- End cap for the hollow aluminium mast of a warehouse robot. It keeps dust out and gives hands a smooth edge about 1050 mm above the floor.
- Mast end: 150 mm wide and 65 mm deep, walls 2.5 mm, front corners well rounded, rear corners rounded to 4 mm. A 2 mm panel lies in a recess of its front face and ends just below the top.
- Datum: the middle of the mast's section, x rearward.
- Four round ports run down the mast: two plain bores of 6.8 mm at x -14, y ±63, and two threaded M8, 16 mm deep, at x 13, y ±63.
- No working load, but people push and lean on it, and hirers' staff should not pull it off by hand.
- 300 a year.

People will grab this piece, so it is screwed down rather than pushed in. Two M8 screws go into the threaded ports. Their heads, 8 mm high, sit in 14 mm wells and end 1.5 mm below the top.

Plastic under an M8 preload would creep and let the screws loosen. Each well's floor therefore has a 10.4 mm hole for a steel sleeve, which carries the preload to the mast. The sleeve is thin, 8.2 mm inside and 10 mm outside, and stands on 26 mm² of aluminium. The usual 25 N m for an M8 screw would press there with about 600 MPa and crush the mast's end, which yields at about 200 MPa. So the screws are tightened by only 5 N m more than it takes to turn them in, which gives 3.1 kN and 120 MPa. A nylon patch on their threads keeps them from working loose; its drag can be several N m, so it is measured on the way in and added to the wrench's setting.

The front needs only location. Two hollow pegs reach 8 mm into the plain ports with about 0.7 mm of play each way, so they cannot fight the screws.

The shell is 12 mm high with a 2.5 mm wall and a 3 mm radius round the top. Its rim covers the panel's end and follows the mast all round, so that hands find a smooth edge. The mast's rear corners limit the top's radius: the draft leaves 3.4 mm of their 4 mm at the top, and the radius must be smaller than that to run round. A softer one of 7 mm would need corners of more than 7.6 mm, which would leave at least 1.5 mm of the mast's cut edge bare there. Wells, pegs and draft in one piece suit injection moulding; PC-ABS is tough enough for knocks.

The part in CadQuery (millimetres):

```python
"""Mast top. Two hollow pegs find the front screw ports, and two sunk screws go into the rear ones."""

import cadquery as cq

SIDES = (-1, 1)  # left, right
WALL = 2.5
MAST_DEEP = 65
MAST_W = 150
MAST_BACK = MAST_DEEP / 2
MAST_HALF = [(MAST_BACK, MAST_W / 2), (-20, MAST_W / 2), (-MAST_BACK, 58)]
PORTS = [(x, s * 63) for x in (-14, 13) for s in SIDES]
TOP_WELL = 14
TOP_SLEEVE = 10


def mirrored_y(half):
    return half + [(x, -y) for x, y in half[::-1]]


def mast_outline():
    corners = mirrored_y(MAST_HALF)
    return (
        cq.Sketch()
        .polygon(corners + corners[:1])
        .vertices("<<X[1]")
        .fillet(14)
        .reset()
        .vertices(">X")
        .fillet(4)
        .reset()
        .vertices("<X")
        .fillet(10)
        .reset()
        .wires()
        .val()
    )


def rods(centres, d, low, high, taper=0):
    """Round bars at the centres, to add as bosses or to cut as holes."""
    return (
        cq.Workplane("XY", origin=(0, 0, low))
        .pushPoints(centres)
        .circle(d / 2)
        .extrude(high - low, taper=taper)
    )


def mast_top_skin(inset):
    profile = cq.Workplane("XY").add(mast_outline()).toPending()
    if inset:
        profile = profile.offset2D(-inset, "intersection")
    return (
        profile.extrude(12 - inset, taper=3)
        .faces(">Z")
        .edges()
        .fillet(3 - inset)  # it must stay under the rear corners' radius, less the draft
    )


def top_wells():
    return rods(PORTS[2:], TOP_WELL, WALL, 13, -1)


result = (
    mast_top_skin(0)
    .cut(mast_top_skin(WALL))
    .union(rods(PORTS[:2], 5.2, -8, 10, -0.7))
    .union(rods(PORTS[2:], TOP_WELL + 6, 0, 12, -1).intersect(mast_top_skin(1)))
    .cut(rods(PORTS[:2], 3, -8, 9, 0.7))
    .cut(top_wells())
    .cut(rods(PORTS[2:], TOP_SLEEVE + 0.4, 0, WALL))
)
```
